The shoe carries four ultrasonic probes over a coated steel pipe of 324 to 457 mm. Datum: middle of its face on the pipe; x along the pipe, y round it, z outward.

- Probes, 12 mm round and 31 mm long in the body, all at y 0: x ±31 and ±46. The outer pair must be adjustable in height.
- Pivot pin, 6 mm, along y at x 0, z 20; the shoe rocks 8° each way.
- The fork that holds the pin has cheeks 42.4 apart. Its roof, 24 long in x, is at z 29.77 and must stop the rocking.

Springs press it on with 18 to 54 N. It slides both along and round the pipe. A girth weld runs under x 0, its cap up to 3 high and 20 wide, and it must climb over welds from any side without scratching the coating. Six a year, in seawater.

Acetal slides on a coating without scratching it, and at six a year it is milled from a block.

The shoe stands on two lands, from 24 to 53 mm either side of the weld, with all four probes inside them. Between the lands is a tunnel 5 deep. Where the cap's edge lies, 10 mm out, the slope still leaves (24 − 10) × tan 15° = 3.8 mm, enough for 3.

Every edge of the lands is a 15° ramp, so a weld lifts the shoe from any direction. Across the pipe the flat is 18 wide; on the smallest pipe its edges stand off by 9² / (2 × 162) = 0.25 mm.

The body is 144 by 42 by 28. Its top lies 1.77 below the fork's roof, which stops it at 8°. A set screw from the side holds each probe, so its height can be set.

The model, in CadQuery:

```python
"""Probe shoe. Every edge of its two lands is a ramp, so that it rides over a weld cap from any side."""

import math
import cadquery as cq

SHOE_L, SHOE_W, SHOE_H, SHOE_PIN, PROBE_D, WELD_PROBES, MAP_PROBES = 144, 42, 28, 20, 12, (-31, 31), (-46, 46)
SHOE_RAMP = 15
SHOE_LAND = (24, 53)
SHOE_SOLE = 18
TUNNEL_H = 5

slope, (near, far) = math.tan(math.radians(SHOE_RAMP)), SHOE_LAND
sole = [(near - TUNNEL_H / slope, TUNNEL_H), (near, 0), (far, 0), (SHOE_L / 2, (SHOE_L / 2 - far) * slope), (SHOE_L / 2, SHOE_H)]
keel = [(SHOE_SOLE / 2, 0), (SHOE_W / 2, (SHOE_W - SHOE_SOLE) / 2 * slope), (SHOE_W / 2, SHOE_H)]
probes = [(x, 0) for x in WELD_PROBES + MAP_PROBES]

side = (
    cq.Workplane("XZ")
    .polyline([(-x, z) for x, z in sole[::-1]] + sole)
    .close()
    .extrude(SHOE_W / 2, both=True)
    .edges(cq.selectors.BoxSelector((-near, -1, 1), (near, 1, TUNNEL_H + 1)))
    .fillet(10)
)
front = (
    cq.Workplane("YZ")
    .polyline([(-y, z) for y, z in keel[::-1]] + keel)
    .close()
    .extrude(SHOE_L / 2, both=True)
)
pin_side = cq.Workplane("XZ", origin=(0, SHOE_W / 2, SHOE_PIN))

result = (
    side.intersect(front)
    .copyWorkplane(cq.Workplane("XY"))
    .pushPoints(probes)
    .circle(PROBE_D / 2 + 0.05)
    .cutBlind(SHOE_H)
    .copyWorkplane(pin_side)
    .circle(6.1 / 2)
    .cutBlind(SHOE_W)
    .copyWorkplane(pin_side)
    .pushPoints(probes)
    .circle(4 / 2)
    .cutBlind(SHOE_W / 2 - 2)
)
```
